- Task: clamp the front bearings' outer rings in a motor housing, and form the fixed half of a contact-free air seal round the shaft.
- Datum: the housing's front face, z = 0, inwards positive.
- Housing: mouth 22.2 across to z = 2.2; M22 x 0.5 thread to z = 5.5; relief 22.2 across to z = 7; then the 19 mm bearing bore.
- Bearing outer ring: face at z = 7.5, 19 outside, 16.8 inside.
- Rotating nut inside: 12 across from z = -2.1 to 1.3, 14 to 3.7, 15 to 6.2, 12.5 to 7.5. It turns at 60,000 rpm and may move 0.012 sideways.
- Air arrives outside the bearing ring and must leave round the nut.
- A spanner works ahead of z = -2.6; keep clear of it.
- Up to 5 bar inside, flood coolant outside.
- 300 a year.

I turn it from stainless 303, with thread, pilot and seal bores in one chucking so that the seal gap is even.

The seal bores are 12.3 and 14.3 mm, 0.15 clear of the nut all round. That is over ten times the shaft's movement, yet narrow enough to keep an outward stream of air. Both bores widen inwards, so the cap slips on over the fitted nut.

An 18.9 mm pilot presses only on the outer ring. Its end would block the air, so two crossed slots, 4 wide and 1.8 deep, leave four openings. The housing's relief feeds 1.3 of their depth: 4 x 4 x 1.3 = 21 mm².

A 1 mm O-ring sits on a 20.6 root in the 22.2 mouth. It has 0.8 of room, which is 20% squeeze. At 5 bar on the ring between 22.2 and 12.3 mm, 268 mm², the cap is pushed out with about 134 N, little for the M22 thread. The head stands 2.3 proud, and two 2 mm holes take a face spanner.

The part in build123d (millimetres):

```python
"""Nose cap. Here z = 0 is the cap's front face, 2.3 ahead of the housing's; z runs inwards."""

from math import cos, radians, sin, tan
from build123d import *

def steps(*rows, edge=0.3, bore=False):
    """Outline of a stepped shaft or bore from z = 0: rows are (diameter, end); outside edges are broken."""
    side = -1 if bore else 1
    points, start = [], 0
    for k, (d, end) in enumerate(rows):
        broken = d - 2 * side * edge
        rises = k == 0 or side * (d - rows[k - 1][0]) > 2 * edge + 0.05
        falls = k == len(rows) - 1 or side * (d - rows[k + 1][0]) > 2 * edge + 0.05
        points += [(broken, start), (d, start + edge)] if rises else [(d, start)]
        points += [(d, end - edge), (broken, end)] if falls else [(d, end)]
        start = end
    return points


def circle_of(diameter, count, start=0):
    """Evenly spaced (x, y) places on a circle."""
    angles = [radians(start + 360 * k / count) for k in range(count)]
    return [(diameter / 2 * cos(a), diameter / 2 * sin(a)) for a in angles]


NOSE_GAP = 0.3
FLANGE_D = 63
FRONT_BEARING = JOURNAL_D, FRONT_SEAT_D, FRONT_W, _, _ = 10, 19, 5, 2.4, 12
BEARING_AT = 7.5
NOSE_THREAD = (22, 0.5, 2.2, 5.5)
NOSE_CAP_D, NOSE_HEAD_L = NOSE_THREAD[0], 2.3
NOSE_CAP_L = NOSE_HEAD_L + BEARING_AT
NOSE_GROOVE = (20.6, 2.9, 4.3)
NOSE_CAP_THREAD = (*NOSE_THREAD[:2], NOSE_GROOVE[2], NOSE_HEAD_L + NOSE_THREAD[3])
PIN_HOLES, PIN_HOLE_D, PIN_HOLE_L = circle_of(17, 2), 2, 2.2  # for a face spanner
AIR_SLOT_W, AIR_SLOT_L, SEAL_LANDS = 4, 1.8, (12, 14)
NOSE_CAP_OUT = steps((NOSE_CAP_D, NOSE_CAP_THREAD[3]), (FRONT_SEAT_D - 0.1, NOSE_CAP_L))
NOSE_CAP_OUT[:2] = (NOSE_CAP_D - 1.4, 0), (NOSE_CAP_D, 0.7)
NOSE_CAP_IN = steps((SEAL_LANDS[0] + NOSE_GAP, 3.2), (SEAL_LANDS[1] + NOSE_GAP, 5.6), (16.4, NOSE_CAP_L), edge=0.1, bore=True)


def turned(outline):
    """The solid between an outline and the axis."""
    with BuildPart() as solid:
        with BuildSketch(Plane.XZ):
            Polygon((0, outline[0][1]), *[(d / 2, z) for d, z in outline if d], (0, outline[-1][1]), align=None)
        revolve(axis=Axis.Z)
    return solid.part


def band(d, start, end, bore=0):
    """A plain disc or ring."""
    with BuildPart() as solid:
        with BuildSketch(Plane.XY.offset(start)):
            Circle(d / 2)
            if bore:
                Circle(bore / 2, mode=Mode.SUBTRACT)
        extrude(amount=end - start)
    return solid.part


def groove(root, start, end):
    return band(FLANGE_D, start, end, bore=root)


def drilled(d, depth, angle=140):
    """A blind hole along +z that ends in the drill's point."""
    return turned([(d, 0), (d, depth), (0, depth + d / 2 * tan(radians(90 - angle / 2)))])


def bush(outside, inside):
    with BuildPart() as piece:
        add(turned(outside))
        add(turned(inside), mode=Mode.SUBTRACT)
    return piece.part


with BuildPart() as cap:
    add(bush(NOSE_CAP_OUT, NOSE_CAP_IN))
    add(groove(*NOSE_GROOVE), mode=Mode.SUBTRACT)
    with Locations((0, 0, NOSE_CAP_L)):  # lets the air in to the labyrinth
        Box(NOSE_CAP_D, AIR_SLOT_W, 2 * AIR_SLOT_L, mode=Mode.SUBTRACT)
        Box(AIR_SLOT_W, NOSE_CAP_D, 2 * AIR_SLOT_L, mode=Mode.SUBTRACT)
    with Locations(*PIN_HOLES):
        add(drilled(PIN_HOLE_D, PIN_HOLE_L), mode=Mode.SUBTRACT)

result = cap.part
```
